Behind the dome of an underwater vehicle's dry hull, this piece carries a camera cradle that tilts 60 degrees each way, its servo and a 44 by 20 mm desiccant bag; 20 are needed a year. From the tilt axis (x to starboard, y ahead, z up), it is held by two 2.9 mm tapping screws at x ±14, z -8 through a tray's lip at y -35, in a bore of 116 mm; the cradle is 47 mm wide and sweeps a radius of 23 mm. The servo, a 29 by 13 mm body centred at y -7.5 with 2 mm ears from x -34 to -32 and screws 35 mm apart, stalls at 0.35 N m, a 5.5 mm bush with its flange against x 25 carries the other side, a computer's sockets face the piece over x ±27, z 33 to 45, and servo leads pass at z 21.

The frame is a bulkhead with two cheeks. A disc of 115 mm, 6 mm thick, fits the bore with 0.5 mm all round and stands 6 mm behind the cradle's sweep.

The cheeks are 5 mm thick and 24 mm high. The port one has a window for the servo's body, and the ears lie against its outside. At stall the two ear screws share the torque as 0.35/0.035 = 10 N each. The starboard cheek holds the bush in a hole reamed to size.

A slot 19 mm high passes the leads. Above it the disc is open to its rim, 58 mm wide, so plugs reach the computer's sockets with the frame in place. The lower half stays closed and has room for the desiccant. Bosses 2 mm high give the tray's screws 8 mm of depth.

Disc and cheeks come out as one piece when printed in PA12, which is light and insulates beside bare boards.

The model, in build123d:

```python
"""Camera frame. Built round the tilt axis, which is x."""

from build123d import *

SIDES = (-1, 1)  # port, starboard
HANG = (Align.CENTER, Align.CENTER, Align.MAX)
HULL_TO = 258
HULL_FLANGE_T = 12
DOME_CENTRE = 2
DOME_Y = HULL_TO + HULL_FLANGE_T
TILT_Y = DOME_Y + DOME_CENTRE
TRAY_TO = 237
LIP_SCREW_X = 14
LIP_SCREW_Z = -8
FRAME_D, FRAME_T, FRAME_BOSS, FRAME_WINDOW, FRAME_NOTCH_W = 115, 6, 2, (13, 32), 58
CHEEK_T, CHEEK_H, SERVO_X, BUSH_CHEEK_X = 5, 24, -34, 25
SERVO_L = 29
SERVO_W = 13
SERVO_AXIS = 7
SERVO_EAR_T = 2
SERVO_HOLES = 35
TILT_BUSH_D = 5.5


def rounded(*corners):
    """A face through corners (x, y, radius), given anticlockwise."""
    with BuildSketch() as outline:
        Polygon(*[corner[:2] for corner in corners], align=None)
        for x, y, radius in corners:
            if radius:
                fillet(outline.vertices().sort_by_distance((x, y, 0))[0], radius)
    return outline.sketch


def facing(origin, z, x=None):
    """The place at origin whose z, and x if given, point as said."""
    return Plane(origin, x_dir=x, z_dir=z).location


def drilled(d, depth):
    Cylinder(d / 2, depth, align=HANG, mode=Mode.SUBTRACT)


FRAME_FACE = TRAY_TO + FRAME_T - TILT_Y
SERVO_SCREW_Y = [SERVO_AXIS - SERVO_L / 2 + side * SERVO_HOLES / 2 for side in SIDES]

low, high = FRAME_WINDOW
with BuildPart() as frame:
    with BuildSketch(Plane.XZ.offset(-FRAME_FACE)):
        with Locations((0, (low + high) / 2)):
            SlotOverall(FRAME_D - 24, high - low)
            Rectangle(FRAME_NOTCH_W, FRAME_D, align=(Align.CENTER, Align.MIN))  # open in front of the computer's sockets
    window = extrude(amount=FRAME_T, mode=Mode.PRIVATE)
    with BuildSketch(Plane.XZ.offset(-FRAME_FACE)):
        Circle(FRAME_D / 2)
    extrude(amount=FRAME_T)
    add(window, mode=Mode.SUBTRACT)
    for x, tip in ((SERVO_X + SERVO_EAR_T, 15), (BUSH_CHEEK_X, 12)):
        with BuildSketch(Plane.YZ.offset(x)):
            add(rounded((FRAME_FACE, -CHEEK_H / 2, 0), (tip, -CHEEK_H / 2, 8), (tip, CHEEK_H / 2, 8), (FRAME_FACE, CHEEK_H / 2, 0)))
        extrude(amount=CHEEK_T)
    with Locations((SERVO_X, SERVO_AXIS - SERVO_L / 2, 0)):
        Box(4 * CHEEK_T, SERVO_L + 0.5, SERVO_W + 0.5, mode=Mode.SUBTRACT)
    with Locations(*[facing((SERVO_X, y, 0), (-1, 0, 0)) for y in SERVO_SCREW_Y]):
        drilled(1.8, SERVO_EAR_T + CHEEK_T)
    with Locations(facing((BUSH_CHEEK_X, 0, 0), (-1, 0, 0))):
        drilled(TILT_BUSH_D, CHEEK_T)
    with Locations(*[facing((side * LIP_SCREW_X, FRAME_FACE + FRAME_BOSS, LIP_SCREW_Z), (0, 1, 0)) for side in SIDES]):
        Cylinder(3.5, FRAME_BOSS, align=HANG)
        drilled(2.4, FRAME_T + FRAME_BOSS)

result = frame.part
```
